- Four of these clamp the aluminium housings of a servo motor together, end to end: 120,000 a year.
- Datum: the head's seat, at the bottom of a counterbore 5.8 mm across and 6 mm deep. The head must not stand out of it.
- From there a 3.4 mm hole runs through 100 mm of aluminium.
- Beyond it is an M3 hole in die-cast aluminium, with 5.8 mm of full thread and 6.8 mm to the end of the drill's full diameter.
- Assembled at 20 °C, in service from −20 to 105 °C. The joint must stay tight throughout.
- The motor's 3.82 N m peak torque passes through the clamped faces.

Temperature loads this bolt more than torque does. Over 100 mm and 85 K, aluminium outgrows steel by about 0.09 mm, which adds up to 190 MPa in the 3 mm shank and 270 in the thread, whose section is 5.03 mm² against the shank's 7.07. Tightened to 450 MPa in the thread, the bolt then sees 720 there, more than the 640 that class 8.8 can bear, so I toughen it to class 10.9, with a yield of 940. At −20 °C it loses about 130 MPa there and still clamps.

The length under the head is 105: 100 of grip and 5 in the thread, 0.8 short of the thread's end, so that it can't bottom. The head is a normal M3 socket head, 5.5 across and 3 high with a 2.5 mm hexagon. It goes into the counterbore with 0.15 a side and lies 3 mm below the surface. A small chamfer at the tip finds the thread at the far end of a blind, 100 mm deep hole.

M3 cap screws aren't stocked this long. At 120,000 a year, heading from 23MnB4 wire and rolling the thread is the obvious way.

The model, in CadQuery:

```python
"""Through bolt."""

import cadquery as cq

SOCKET_HEADS = {2: (3.8, 1.5), 2.5: (4.5, 2), 3: (5.5, 2.5)}  # ISO 4762: head and key
SOCKET_DEPTH, TIP_CHAMFER = 0.55, 0.12  # times the thread's diameter
BOLT_L = 105

d = 3
length = BOLT_L

(head, key), tip = SOCKET_HEADS[d], TIP_CHAMFER * d
screw = (
    cq.Workplane("XZ")
    .polyline([
        (0, -length),
        (d / 2 - tip, -length),
        (d / 2, tip - length),
        (d / 2, 0),
        (head / 2, 0),
        (head / 2, 0.9 * d),
        (head / 2 - 0.08 * d, d),
        (0, d),
    ])
    .close()
    .revolve(360, (0, 0, 0), (0, 1, 0))
)
socket = (
    cq.Workplane("XY", origin=(0, 0, d))
    .polygon(6, key, circumscribed=True)
    .extrude(-SOCKET_DEPTH * d)
    .rotate((0, 0, 0), (0, 0, 1), 30)
)

result = screw.cut(socket)
```
